This is the top half of an 88 g quadcopter's body, with four arms at 45° to the nose. Sizes in mm, from the craft's middle and the ground.

- Lower shell: seam at height 55, with a lip 0.8 high, set in 0.38. 1.4 screws from below at radius 79.5 and 120 on each arm, (40, ±14.9) and (-35, ±15.2), clamping at height 53.5.
- Drives: bearing tube 4.3 across at radius 104.5, top at 66.2; motor's end at radius 90.3, height 63.8.
- Light boards: held down at radius 62.5, height 53.5.
- Guards: arc ≤4.2 wide, radius 11.7 about radius 108.3, seated at height 61; two 1.88 pegs at ±86°; screw at radius 120.
- Nose bezel: 20.5 × 16.9, centred at height 49.6.
- Tail door: two latches, 13.2 off the middle, hook at x = -38.6.
- Canopy trim: crescent 17.8 wide, 1.3 pins at (7, ±2.4).
- Frost, hard landings; 100,000 a year.

Mass and frost lead here, so the shell is moulded in an impact grade of PP with 0.7 mm walls. Canopy, arm tops and motor domes are one piece, which keeps the arms' roots stiff without joints.

Everything inside pulls straight down from the seam. Twelve bosses reach below it to height 53.5 and take the screws. Those at radius 120 are bored right through, so the guard's screw enters the same boss from above.

In each dome a 4.4 mm sleeve with a funnelled mouth finds the 4.3 mm bearing tube during closing. A post beside it bears on the motor's end, and another keeps each light board down.

The guard's seat is sunk to height 61, with sockets for its pegs. A rebate inside the edge takes the lip with 0.05 mm of play. Two ribs at the tail form the door's catches. Slanted slots and small holes in the domes let air through.

The part in build123d (millimetres):

```python
"""Upper shell."""

import functools
import math
from bisect import bisect
from itertools import accumulate
from build123d import *

def both_sides(points):
    return [(x, side * y) for x, y in points for side in (1, -1)]


ARM_ANGLES = (45, 135, 225, 315)  # front left, rear left, rear right, front right
ROTOR_R = 104.5
SEAM = 55
WALL = 0.7
LIP_H, LIP_INSET, LIP_PLAY, LIP_BACK = 0.8, 0.38, 0.05, -39  # the stepped lip all round the seam
DRAFT = 1
PIN_DRAFT = 0.7
GATE_ROOM = 0.6  # for what is left of a gate
NOSE, TAIL, NOSE_BLEND = 50, -45, 0.8
CANOPY = [(TAIL, 16.2, 12.5, 2.5), (-36, 18, 14.4, 2.5), (-22, 20.1, 17, 2.5), (-6, 21.1, 18.7, 2.5), (9, 21.2, 17.7, 2.45), (22, 20.8, 15.2, 2.4), (33, 19.6, 12.1, 2.5), (42, 17.3, 8.8, 2.75), (NOSE, 13.2, 5, 3)]
HUMP_BASE = 62
HUMP = [(-41, 11, 4.6, 2), (-33, 12.3, 8, 2), (-23, 13.6, 12, 2), (-13, 14.4, 15.2, 2), (-3, 14.7, 16.8, 2), (5, 14.5, 16.4, 2), (14, 14, 15.2, 2)]
HOOD_BASE = 58
HOOD = [(4, 11.9, 15.8, 7), (12, 11.9, 15, 7), (22, 11.9, 12.9, 7), (32, 11.9, 9.8, 7), (39, 11.8, 6.8, 6), (45, 11.4, 2.8, 4)]
SCOOP_FOOT, SCOOP_LEAN, SCOOP_BLEND = (10.4, 0, 73.2), 50, 1.5
WINDOW_HALF, WINDOW_HIGH, WINDOW_SUNK = 9, 6.6, 1.15
SCOOP_WALL = 1.7
WINDOW_PINS = both_sides([(7, 2.4)])
WINDOW_PIN_D = 1.3
POD_TOP = 63
DOME_TOP = 66.5
ARM_PLAN = [(-90, 11.4), (-72, 10.2), (-57, 9.2), (-43, 8.8), (-30, 9.1), (-21, 10.3), (-14, 12.2), (-7.5, 14.3), (0, 15.4), (7, 14.4), (13, 11.2), (17.5, 6.2), (19.3, 0)]
ROOT_BLEND = 2
DOME_PLAN = [(-21.2, 0), (-19.5, 4.1), (-15.3, 5.8), (-11.5, 5.1), (-8, 4.7), (-4.4, 5.6), (0, 6.7), (4.7, 4.7), (6.7, 0)]
DOME_LEVELS = [(-1.5, 61.2), (-1.1, 62.3), (-0.55, 63.3), (-0.15, 64.4), (0, 65.4), (0.25, 66.15), (0.9, DOME_TOP)]  # inset, z
DOME_X, DOME_HOLE_R, DOME_HOLE_D = ROTOR_R - 15.3, 3.2, 1.4
ARM_VENT_X, ARM_VENT_Y, ARM_VENT_PITCH, ARM_VENT_LENGTHS = 57.4, 3.5, 3.6, (4.2, 3.9, 3.3, 2.4, 1.2)
POD_VENTS = [(100.6, 8.7), (97.3, 7.7), (94, 7.5)]
VENT_W, VENT_SLANT = 1.15, 130
PILOT_D = 1.1
BOSS_D = 3.4
BOSS_FOOT = 53.5
STEM_SCREW_X = 79.5
POD_SCREW_X = 120
ARM_SCREWS = (STEM_SCREW_X, POD_SCREW_X)
BODY_SCREWS = both_sides([(40, 14.9), (-35, 15.2)])
GUARD_X = 108.3  # centre of the root ring and of the rim
ROOT_R = POD_SCREW_X - GUARD_X
ROOT_W = 4
ROOT_ARC = 96
GUARD_SEAT = 61
GUARD_PEG_D, GUARD_PEG_L, GUARD_PEG_ANGLE = 1.8, 2.8, 86
MOTOR_L = 20
MOTOR_Z = 43.8
TUBE_D = 4.3
SLEEVE_BORE, SLEEVE_FOOT, FUNNEL_H = TUBE_D + 0.1, 64.3, 0.7  # holds the drive's bearing tube in the dome
LENS_Z = 49.6
BEZEL_W = 20.6
BEZEL_H = 17
BEZEL_R = 4
LEAD_IN = 30
LATCH_Y = 13.2
CATCH_X = -38.6
LAMP_X = 62.5
LAMP_TOP = 53.5
TAN = math.tan(math.radians(DRAFT))


def polar(r, angle, x=0.0):
    return x + r * math.cos(math.radians(angle)), r * math.sin(math.radians(angle))


def between(rows, x):
    """The row at x, on smooth curves through the given rows."""
    rates = [[(v - u) / (b[0] - a[0]) for u, v in zip(a, b)] for a, b in zip(rows, rows[1:])]
    slopes = [rates[0], *([2 * p * q / (p + q) if p * q > 0 else 0 for p, q in zip(a, b)] for a, b in zip(rates, rates[1:])), rates[-1]]
    k = min(max(bisect([r[0] for r in rows], x) - 1, 0), len(rows) - 2)
    h = rows[k + 1][0] - rows[k][0]
    t = (x - rows[k][0]) / h
    return [(1 + 2 * t) * (1 - t) ** 2 * a + t * (1 - t) ** 2 * h * p + t * t * (3 - 2 * t) * b + t * t * (t - 1) * h * q for a, b, p, q in zip(rows[k], rows[k + 1], slopes[k], slopes[k + 1])]


def steps(first, last, count):
    return [first + (last - first) * k / count for k in range(count + 1)]


def quadrant(half, high, n, count):
    """Evenly spaced points and normals of a quarter superellipse that leaves its base with draft, from the side to the crown."""
    fine = [((half - 2 * TAN * high * math.sin(t) ** (2 / n)) * abs(math.cos(t)) ** (2 / n), high * math.sin(t) ** (2 / n)) for t in steps(0, math.pi / 2, 600)]
    run = [0, *accumulate(math.dist(a, b) for a, b in zip(fine, fine[1:]))]
    out = [(Vector(half, 0), Vector(1, 2 * TAN).normalized())]
    for s in steps(0, run[-1], count)[1:-1]:
        i = bisect(run, s) - 1
        a, b = Vector(*fine[i]), Vector(*fine[i + 1])
        out.append((a + (b - a) * ((s - run[i]) / (run[i + 1] - run[i])), Vector(b.Y - a.Y, a.X - b.X).normalized()))
    return [*out, (Vector(0, high), Vector(0, 1))]


def arch(rows, x, base, side, wall=0.0):
    """The section of a hull at x, above (side 1) or below (-1) its base, or of the room a wall inside it."""
    here, ahead = (quadrant(*between(rows, at)[1:], 9) for at in (x, x + 0.1))
    half = [p - n * wall * math.hypot(1, (q - p).dot(n) / 0.1) for (p, n), (q, _) in zip(here, ahead)]
    half[0] = Vector(half[0].X, 0)
    points = [Vector(x * (1 - p.Y * TAN / NOSE), way * p.X, base + side * p.Y) for way, ps in ((1, half), (-1, half[-2::-1])) for p in ps]
    step = (points[1] - points[0]).length
    ways = [Vector(-way * x * TAN / NOSE, -2 * TAN, way * side) * step for way in (1, -1)]
    return Wire([Edge.make_spline(points, ways, parameters=list(range(len(points))), scale=False), Edge.make_line(points[-1], points[0])])


def hull(rows, base, side, wall=0.0):
    """A half body along X. Its room stops a wall short of the front and runs out at the back."""
    return Solid.make_loft([arch(rows, x, base, side, wall) for x in steps(rows[0][0] - wall, rows[-1][0] - wall, 14)])


def contour(plan, inset, z):
    """A level outline round the rotor shaft, mirrored about the arm's axis and set in by inset; closed square if its first point is off the axis."""
    shut = plan[0][1] == 0
    through = [(ROTOR_R + x, y) for x, y in plan] + [(ROTOR_R + x, -y) for x, y in plan[-2::-1]]
    knots = [0, *accumulate(math.dist(a, b) ** 0.5 for a, b in zip(through, through[1:]))]
    line = Edge.make_spline(through, [(0, knots[1])] * 2 if shut else None, parameters=knots, scale=False)
    points = []
    for knot in steps(0, knots[-1], 2 * len(through) - 2):
        p, way = Vector(line.geom_adaptor().Value(knot)), Vector(line.geom_adaptor().DN(knot, 1)).normalized()
        points.append(Vector(p.X + inset * way.Y, p.Y - inset * way.X, z))
    if shut:
        middle, step = len(points) // 2, (points[1] - points[0]).length
        return Wire([Edge.make_spline(half, [(0, way * step), (0, -way * step)], parameters=list(range(middle + 1)), scale=False) for way, half in ((1, points[: middle + 1]), (-1, [*points[middle:-1], points[0]]))])
    for k in (0, -1):
        points[k] = Vector(through[0][0], points[k].Y, z)
    return Wire([Edge.make_spline(points, parameters=list(range(len(points)))), Edge.make_line(points[-1], points[0])])


def arm_half(reach, high, side, wall=0.0):
    """Half of an arm with its pod: the plan at the seam, rounded over to a flat crown."""
    profile = [p - n * wall for p, n in quadrant(reach + 0.8, high, 2.3, 11)[:-1]]
    rise = (high - wall) / profile[-1].Y
    return Solid.make_loft([contour(ARM_PLAN, reach + 0.8 - p.X, SEAM + side * p.Y * rise * bool(k)) for k, p in enumerate(profile)])


def post(points, z0, z1, d, mode=Mode.ADD, draft=PIN_DRAFT):
    """Round posts or pins along Z, d across at z1 and growing toward z0 by the draft."""
    root = d + 2 * abs(z1 - z0) * math.tan(math.radians(draft))
    low, high = (root, d) if z0 < z1 else (d, root)
    with Locations([(x, y, (z0 + z1) / 2) for x, y in points]):
        if draft:
            Cone(low / 2, high / 2, abs(z1 - z0), mode=mode)
        else:
            Cylinder(d / 2, abs(z1 - z0), mode=mode)


def drafted(z0, z1, length, width, radius=0.0, draft=PIN_DRAFT):
    """A block along Z, length by width at z1 and growing toward z0 by the draft."""
    ends = []
    for z, more in ((z0, abs(z1 - z0) * math.tan(math.radians(draft))), (z1, 0)):
        outline = Wire.make_rect(length + 2 * more, width + 2 * more)
        outline = outline.fillet_2d(radius + more, outline.vertices()) if radius else outline
        ends.append(outline.translate((0, 0, z)))
    return Solid.make_loft(ends, ruled=True)


def rib(places, z0, z1, length, width, mode=Mode.ADD, radius=0.0, draft=PIN_DRAFT):
    """Ribs, pads or pockets along Z."""
    block = drafted(z0, z1, length, width, radius, draft)
    with Locations(list(places)):
        add(block, mode=mode)


def on_arms(*shapes):
    return [shape.rotate(Axis.Z, angle) for angle in ARM_ANGLES for shape in shapes]


def scoop_plane(depth=0.0):
    """The sloping front of the canopy's hump: x across the craft, y up the slope."""
    out = polar(1, SCOOP_LEAN)
    return Plane(SCOOP_FOOT, x_dir=(0, 1, 0), z_dir=(out[0], 0, out[1])).offset(-depth)


def hump(wall=0.0):
    body = hull(HUMP, HUMP_BASE, 1, wall).split(scoop_plane(SCOOP_WALL if wall else 0), Keep.BOTTOM)
    if wall:
        return body
    body = body.split(Plane.XY.offset(HUMP_BASE + 2))
    return body.fillet(SCOOP_BLEND, [e for e in body.edges() if abs(scoop_plane().to_local_coords(e @ 0.5).Z) < 0.01 and (e @ 0.5).Z > SCOOP_FOOT[2]])


def window_face(play=0.0):
    """The crescent in the front of the hump."""
    with BuildSketch(scoop_plane()) as crescent:
        with BuildLine():
            half = WINDOW_HALF - play
            ThreePointArc((-half, play - 0.3), (0, play + 0.4), (half, play - 0.3))
            Line((half, play - 0.3), (half, 0.5))
            ThreePointArc((half, 0.5), (0, WINDOW_HIGH - play), (-half, 0.5))
            Line((-half, 0.5), (-half, play - 0.3))
        make_face()
    return crescent.sketch


def window_seat():
    """The crescent's seat, which runs on past both horns to clear the gate."""
    with BuildSketch(scoop_plane()) as seat:
        add(scoop_plane().to_local_coords(window_face().face()))
        with Locations([(side * (WINDOW_HALF - 0.1), 0.1) for side in (1, -1)]):
            RectangleRounded(2 * GATE_ROOM, 1.3, 0.3)
    return seat.sketch


def root_ring(width, z):
    """The plan of the guard's root ring, which is also its seat on the pod."""
    with BuildSketch(Plane.XY.offset(z)) as ring:
        SlotArc(Edge.make_three_point_arc(*(polar(ROOT_R, a, GUARD_X) for a in (-ROOT_ARC, 0, ROOT_ARC))), width)
    return ring.sketch


GUARD_PEGS = both_sides([polar(ROOT_R, GUARD_PEG_ANGLE, GUARD_X)])


def frame_half(rows, arm, side):
    """Half of the fuselage with its four arms, blended at their roots."""
    with BuildPart() as frame:
        add(hull(rows, SEAM, side))
        fillet([e for e in edges() if e.center().X > NOSE - 1 and abs(e.center().Z - SEAM) > 1], NOSE_BLEND)
        add(on_arms(arm))
        fillet([e for e in edges() if e.geom_type != GeomType.LINE and 1 < side * (e.center().Z - SEAM) < 9 and 15 < abs(e.center().Y) < 22 and abs(e.center().X) < 38], ROOT_BLEND)
    return frame.part


def seam_plan(inset):
    """The outline of both shells at the seam, set in; it stops short of the open tail."""
    side = []
    for x in steps(LIP_BACK + 2 * inset, NOSE - inset, 24):
        half, ahead = between(CANOPY, x)[1], between(CANOPY, x + 0.1)[1]
        side.append((x, half - inset * math.hypot(1, (ahead - half) / 0.1)))
    with BuildSketch() as plan:
        with BuildLine():
            left, right = (Spline([(x, way * y) for x, y in side]) for way in (1, -1))
            Line(left @ 0, right @ 0)
            Line(left @ 1, right @ 1)
        make_face()
        add(on_arms(Face(contour(ARM_PLAN, inset, 0))))
    return plan.sketch.translate((0, 0, SEAM))


def arm_vents(x, y):
    return [(x + k * ARM_VENT_PITCH, y, length) for k, length in enumerate(ARM_VENT_LENGTHS)]


def vent_slots(vents, outside, inside):
    """Slanted slots on both sides of an arm, from the x and y of their inner ends."""
    return [Location((x, side * y), side * VENT_SLANT) * Pos(length / 2, 0) * drafted(outside, inside, length + VENT_W, VENT_W, 0.45) for x, y, length in vents for side in (1, -1)]


def pod_cutters():
    """What the cavity forms in the top of an arm: the guard's seat and peg holes, the bearing tube's hole, and the vents."""
    with BuildPart() as cutters:
        extrude(root_ring(ROOT_W + 0.3, GUARD_SEAT), amount=4)
        post(GUARD_PEGS, GUARD_SEAT + 1, GUARD_SEAT - GUARD_PEG_L - 1, GUARD_PEG_D, draft=0)
        post([(ROTOR_R, 0)], DOME_TOP + 1, POD_TOP, SLEEVE_BORE, draft=0)
        post([polar(DOME_HOLE_R, a, DOME_X) for a in range(45, 360, 45)], DOME_TOP + 1, POD_TOP, DOME_HOLE_D)
    vents = arm_vents(ARM_VENT_X, ARM_VENT_Y) + [(x, y, 2.2) for x, y in POD_VENTS]
    return [*cutters.solids(), *vent_slots(vents, POD_TOP + 1, SEAM + 1.5)]


def around(points):
    """Points of one arm, on all four."""
    return [polar(math.hypot(x, y), angle + math.degrees(math.atan2(y, x))) for angle in ARM_ANGLES for x, y in points]


def bosses(top):
    """The upper shell's bosses from their feet, below the seam, to that height."""
    with BuildPart() as pillars:
        with Locations([Rot(0, 0, angle) * Pos(x, 0) for angle in ARM_ANGLES for x in ARM_SCREWS] + [Location((x, y), math.copysign(90, y)) for x, y in BODY_SCREWS]):
            post([(0, 0)], top, BOSS_FOOT, BOSS_D)
        # Posts that keep the light boards on their pegs
        post(around([(LAMP_X, 0)]), top, LAMP_TOP, 1.2)
    return pillars.solids()


def nose_opening(side):
    """The part of the bezel's opening on one side of the seam."""
    with BuildPart() as opening:
        with BuildSketch(Plane.YZ.offset(NOSE - 3)):
            with Locations((0, LENS_Z + (side < 0) * 3)):
                RectangleRounded(BEZEL_W + 0.2, BEZEL_H + 0.2 + (side < 0) * 6, BEZEL_R - 0.7 * (side > 0))
        extrude(amount=3.8)
        split(bisect_by=Plane.XY.offset(SEAM), keep=Keep.TOP if side > 0 else Keep.BOTTOM)
    return opening.part


@functools.cache
def upper_skin():
    """The outside of the upper shell, with the vents and seats that the cavity forms."""
    with BuildPart() as skin:
        add(frame_half(CANOPY, arm_half(7, POD_TOP - SEAM, 1), 1))
        add(hull(HOOD, HOOD_BASE, 1))
        add(hump())
        extrude(window_seat().translate((0, 0, 1)), amount=WINDOW_SUNK + 1, dir=(0, 0, -1), mode=Mode.SUBTRACT)
        post(WINDOW_PINS, 80, 69, WINDOW_PIN_D + 0.15, Mode.SUBTRACT, 0)
        add(on_arms(Solid.make_loft([contour(DOME_PLAN, inset, z) for inset, z in DOME_LEVELS])))
        add(on_arms(*pod_cutters()), clean=False, mode=Mode.SUBTRACT)
    return skin.part


@functools.cache
def upper_room():
    """The hollow of the upper shell, less its bosses and ribs."""
    with BuildPart() as arm:
        add(arm_half(7, POD_TOP - SEAM, 1, WALL))
        add(Solid.make_loft([contour(DOME_PLAN, inset + WALL, z) for inset, z in ((-1, 60.5), (-0.45, 62.6), (-0.1, 64.2), (0.1, DOME_TOP - WALL))]))
        extrude(root_ring(ROOT_W + 0.3 + 2 * WALL, GUARD_SEAT - WALL), amount=4, mode=Mode.SUBTRACT)
        post(GUARD_PEGS, GUARD_SEAT, GUARD_SEAT - GUARD_PEG_L, GUARD_PEG_D + 2 * WALL, Mode.SUBTRACT)
        rib([(POD_SCREW_X + 3, 0)], POD_TOP, SEAM, 4, 2.6, Mode.SUBTRACT)
        # A post that bears on the motor's end cap
        post([(DOME_X, 0)], DOME_TOP, MOTOR_Z + MOTOR_L, 1.2, Mode.SUBTRACT)
        # A sleeve with a funnel, which finds and holds the top of the drive's bearing tube
        post([(ROTOR_R, 0)], DOME_TOP, SLEEVE_FOOT, SLEEVE_BORE + 2 * WALL, Mode.SUBTRACT)
        post([(ROTOR_R, 0)], SLEEVE_FOOT, SLEEVE_FOOT + FUNNEL_H + 0.1, SLEEVE_BORE - 0.1, draft=LEAD_IN)
    with BuildPart() as room:
        add(hull(CANOPY, SEAM, 1, WALL))
        add(hull(HOOD, HOOD_BASE, 1, WALL))
        add(hump(WALL + 0.05))
        add(on_arms(arm.part))
        add(nose_opening(1))
        # The rebate for the lower shell's lip
        extrude(seam_plan(LIP_INSET - LIP_PLAY), amount=LIP_H + 0.1, dir=(0, 0, 1))
        add(bosses(70), mode=Mode.SUBTRACT)
        rib([(x, y + math.copysign(3, y)) for x, y in BODY_SCREWS], 70, SEAM + LIP_H + 0.2, 2.6, 4, Mode.SUBTRACT)
        # Catches of the battery door
        rib(both_sides([(CATCH_X - WALL / 2, LATCH_Y + 3.1)]), 70, SEAM + LIP_H + 0.2, WALL, 6, Mode.SUBTRACT)
    return room.part


def boss_pilots():
    """Pilot holes, cored up to the wall; those at the pod tips run through, and take the guard's screw from above."""
    with BuildPart() as pilots:
        post(around([(STEM_SCREW_X, 0)]) + BODY_SCREWS[2:], BOSS_FOOT, POD_TOP - WALL - 0.1, PILOT_D - 0.2)
        post(BODY_SCREWS[:2], BOSS_FOOT, SEAM + 5, PILOT_D - 0.15)
        post(around([(POD_SCREW_X, 0)]), BOSS_FOOT, GUARD_SEAT, PILOT_D - 0.15)
    return pilots.solids()


with BuildPart() as shell:
    add(upper_skin(), clean=False)
    add(upper_room(), clean=False, mode=Mode.SUBTRACT)
    add(bosses(SEAM), clean=False)
    add(boss_pilots(), clean=False, mode=Mode.SUBTRACT)

result = shell.part
```
